- Gives a field for the name on top of a radio-control servo.
- It goes into a moulded recess of 16.6 x 10.4 mm, 0.4 deep, with corners of 0.6 radius and a flat floor of glass-filled nylon.
- It is placed by hand as the last step, after the servo has been tested.
- Fingers, dust and chassis parts rub across the top; nothing may catch its edge.
- The servo warms to 50 °C under the car body.
- 50,000 a year, for a cheap product.

A label that stands proud gets peeled, so thickness comes first. PET film of 0.15 mm lies 0.25 below the rim of the recess, and the rim takes the rubbing. PET also bears the 50 °C easily.

The outline is 16.1 x 9.9, which leaves 0.25 mm all round. That is enough for placing by hand without an edge riding up the wall, and little enough that the label still looks straight. The corners repeat the recess's 0.6 radius.

It is self-adhesive sheet cut on a steel-rule die, the cheapest tool for a plain outline.

The model, in CadQuery:

```python
"""Label."""

import cadquery as cq

RECESS_W = 16.6
RECESS_L = 10.4
RECESS_R = 0.6
LABEL_W, LABEL_L, LABEL_T = RECESS_W - 0.5, RECESS_L - 0.5, 0.15

result = (
    cq.Workplane("XY")
    .rect(LABEL_W, LABEL_L)
    .extrude(LABEL_T)
    .edges("|Z")
    .fillet(RECESS_R)
)
```
